This piece links the shoulder of a toy robot to its elbow. It turns with a journal in the torso and carries the forearm.

Datum: a point on the shoulder's axis, 12.5 mm outside the torso's flank; x outward.
- The journal comes in along the axis to x = 4, 11.4 mm across there. Its end has a 5.36 mm square socket, 3 mm deep. A 2.6 mm tapping screw passes through it from the torso side and reaches x = 7.2.
- The elbow lies 23 mm from the datum, on a line 49° from x. Its axis crosses that line at right angles, in the plane of line and x.
- Forearm bearings: 4.2 mm bores, with inner faces 5.6 and 6.7 mm from the line.
- A rubber friction ring, 4 mm bore and 1.5 mm cord, sits on the trunnion at the 6.7 mm face. It is squeezed to 1.1 mm against a flat pad on this piece, 5.6 mm from the line, and holds the elbow as posed.
- The forearm swings 30° each way. Its stops meet surfaces 5.5 mm from the line.
- Loads: 90 N pull along the forearm, 0.45 N m against the stops.
- 200,000 a year.

ABS suits a visible, knocked limb, and at this volume it is moulded. The mould parts through the plane that holds shoulder and elbow axes, so the round link and both trunnions release without undercuts. One side core hollows the shoulder end.

That end is a 26 mm domed cup with a 1.8 mm wall, stopping 0.2 mm short of the torso. Inside, a 5.2 mm square post enters the journal's socket and takes the torque, while crossed ribs tie it to the dome. The screw has 6.2 mm of thread in the post.

The link is 11 mm thick, so its sides meet the forearm's stops. Pockets from both faces leave a 2 mm web, which avoids sink marks. Trunnions of 4 mm reach 8.5 mm out on each side. The pull puts 45 N on each, at most 2 mm from its root: 45 × 2 / 6.28 = 14 MPa, well under ABS's 40.

The model, in FreeCAD:

```python
"""Upper arm."""

import math
import FreeCAD as App
import Part
from FreeCAD import Vector

RIB = 1.3
GAP = 0.2
DRAFT = 0.7
BIG_PILOT = 2.05
SHOULDER_W = 45
BALL_X = 57.5
BALL_R = 13
SPLAY = 41
UPPER_ARM = 23
STUB_D = 11
JOURNAL_KEY = 5.2
STUB_CORE, STUB_POCKET = (7.8, 0, 5.6, 10.3), [(17, -2.5, 1), (25.8, -2.5, 1), (25.8, 2.5, 1), (17, 2.5, 1)]
TRUNNION_D = 4
TRUNNION_Z = 8.5
ELBOW_PAD_D = 8

ORIGIN, X, Y, Z = Vector(0, 0, 0), Vector(1, 0, 0), Vector(0, 1, 0), Vector(0, 0, 1)


def tan(angle):
    return math.tan(math.radians(angle))


def rect(w, h, r=0, x=0, y=0):
    return [(x + i * w / 2, y + j * h / 2, r) for i, j in ((-1, -1), (1, -1), (1, 1), (-1, 1))]


def outline(corners, inset=0, z=0):
    """The closed wire through the rounded corners, moved inward by inset."""
    points, turns, edges = [Vector(c[0], c[1], z) for c in corners], [], []
    for k, corner in enumerate(corners):
        u = (points[k] - points[k - 1]).normalize()
        v = (points[(k + 1) % len(points)] - points[k]).normalize()
        at = points[k] + Vector(-u.y - v.y, u.x + v.x, 0) * (inset / (1 + u.dot(v)))
        r = corner[2] - inset if len(corner) > 2 and corner[2] else 0
        half = math.acos(u.dot(v)) / 2
        middle = at + (v - u).normalize() * (r * (1 / math.cos(half) - 1))
        turns.append((at - u * (r * math.tan(half)), middle, at + v * (r * math.tan(half)), r))
    for before, (start, middle, end, r) in zip([turns[-1], *turns], turns):
        if (start - before[2]).Length > 1e-6:
            edges.append(Part.LineSegment(before[2], start).toShape())
        if r:
            edges.append(Part.Arc(start, middle, end).toShape())
    return Part.Wire(edges)


def rib(corners, tip, root, draft=DRAFT):
    """An extrusion that has its outline at the tip and grows toward its root."""
    grown = outline(corners, -abs(root - tip) * tan(draft), root)
    return Part.makeLoft([outline(corners, 0, tip), grown], True, True)


def post(y, z, d, tip, root, draft=DRAFT):
    """A boss along X, or the pin that cores a hole: d across at the tip."""
    h = abs(root - tip)
    return Part.makeCone(d / 2, d / 2 + h * tan(draft), h, Vector(tip, y, z), Vector(root - tip, 0, 0))


def pilot(y, z, d, mouth, end):
    """A deep cored hole for a screw or a pin: d across 2 mm in, and drafted."""
    return post(y, z, d - 2 * (abs(end - mouth) - 2) * tan(DRAFT), end, mouth)


def along_x(shape):
    """Turn a shape so that its X, Y and Z lie along Y, Z and X."""
    return shape.rotated(ORIGIN, Vector(1, 1, 1), 120)


def along_stub(shape):
    """Turn a shape so that its X lies along the stub."""
    return shape.rotated(ORIGIN, Z, 90 - SPLAY)


BALL_RIM, KEY_X = SHOULDER_W + GAP - BALL_X, 1


def ball(inset, rim=BALL_RIM):
    r = BALL_R - inset
    half_section = outline([(rim, 0), (r, 0), (r, r, r - 0.5), (rim, r - rim * tan(DRAFT))])
    return Part.Face(half_section).revolve(ORIGIN, X, 360)


def make_upper_arm():
    """X along the shoulder's axis from the centre of the ball; the stub lies in the XY plane."""
    end = UPPER_ARM + ELBOW_PAD_D / 2 + 0.8
    stub = Part.makeCylinder(STUB_D / 2, end - 8, Vector(8, 0, 0), X)
    corners = [(end - 0.5, -7), (end + 2, -7), (end + 2, 7), (end - 0.5, 7), (end - 0.2, 0)]
    points = [Vector(x, -7, z) for x, z in corners]
    stub = stub.cut(Part.Face(Part.makePolygon(points + points[:1])).extrude(Vector(0, 14, 0)))

    pad_z = STUB_D / 2 + 0.1
    pad = Part.makeCylinder(ELBOW_PAD_D / 2, 2 * pad_z, Vector(UPPER_ARM, -pad_z, 0), Y)
    trunnion = Part.makeCylinder(TRUNNION_D / 2, 2 * TRUNNION_Z, Vector(UPPER_ARM, -TRUNNION_Z, 0), Y)
    stub = stub.multiFuse([pad, trunnion])
    arm = ball(0).fuse(along_stub(stub)).removeSplitter()

    key = rib(rect(JOURNAL_KEY, JOURNAL_KEY, 0.8), KEY_X, BALL_R)
    gussets = [rib(rect(2 * BALL_R, RIB), KEY_X + 3.3, BALL_R).rotated(ORIGIN, Z, angle) for angle in (45, -45)]
    cavity = ball(1.8, BALL_RIM - 1)
    for solid in (key, *gussets):
        cavity = cavity.cut(along_x(solid))
    arm = arm.cut(cavity)

    arm = arm.cut(post(*STUB_CORE, 0))
    arm = arm.cut(pilot(0, 0, BIG_PILOT, KEY_X, BALL_R - 1.8))
    for s in (1, -1):
        arm = arm.cut(along_stub(rib(STUB_POCKET, s, s * STUB_D)))
    return arm.removeSplitter()


result = make_upper_arm()
Part.show(result)
```
